The front wheel of a rubber track sits in a fork that slides to tension the belt. This part is the sliding stem behind the fork.

Distances are backward from the wheel's axis in its normal place. The fork's back is at 91 mm, and a 6 mm hole in its middle opens into the stem. The guide is a fixed square tube, 51.75 mm inside, from 156 to 358 mm, with a solid block closing its far end. A 7.94 mm plate on the stem's rear end takes the push of the tension bolt, which comes through that block.

The stem moves 15 mm forward and 55 mm back, and at 55 mm the rear plate should touch the block. At worst the belt pulls the axis back with 3.95 kN and down with 1.94 kN. Dirt gets in. Make 400 a year.

Fully forward, the axis is 171 mm ahead of the guide's mouth. There the downward pull bends the stem with 1,940 x 171 = 332 N m. Square tube of 50.8 mm with a 2.7 mm wall has a section modulus of about 7,600 mm³, which gives 44 MPa in S235. The push along it adds only 8 MPa.

A square stem can't turn in its guide, so the wheel stays upright without a key. The play is 0.95 mm in all: it slides under paint and some dirt, and tilts less than half a degree along the guide. About its own length it can turn some 1.3° either way before its flats bear, and the wheel leans by as much.

The stop sets the length. The rear plate must end at 358 - 55 = 303 mm, so the tube runs from 91 to 295 mm and is 204 mm long. In the forward position 124 mm of it is still inside the guide.

It is sawn square at both ends for welding to fork and plate. The hole in the fork's back lets the air out, so the tube needs no vent of its own and no other work.

The part in OpenSCAD (millimetres):

```openscad
// Slider tube. z = 0 is its front end, 91 mm behind the wheel's axis; Z points backward.

$fn = 96;

HEAVY = 7.94;
TUBE_WALL = 2.7;
TUBE_R = 4;
BEAM_Y = 35;
IDLER_Y = -511;
BEAM_L = 780;
GUIDE_L = 202;
GUIDE_FRONT = BEAM_Y - BEAM_L / 2;
GUIDE_REAR = GUIDE_FRONT + GUIDE_L;
FORK_L = 91;
SLIDER = 50.8;
TAKE_IN = 55;
SLIDER_FRONT = IDLER_Y + FORK_L;
SLIDER_END = GUIDE_REAR - TAKE_IN;
SLIDER_L = SLIDER_END - HEAVY - SLIDER_FRONT;

module rounded_rectangle(w, h, r) {
    offset(r = r)
        square([w - 2 * r, h - 2 * r], center = true);
}

module tube(w, h, length, wall, r) {
    linear_extrude(height = length)
        difference() {
            rounded_rectangle(w, h, r);
            rounded_rectangle(w - 2 * wall, h - 2 * wall, r - wall);
        }
}

tube(SLIDER, SLIDER, SLIDER_L, TUBE_WALL, TUBE_R);
```
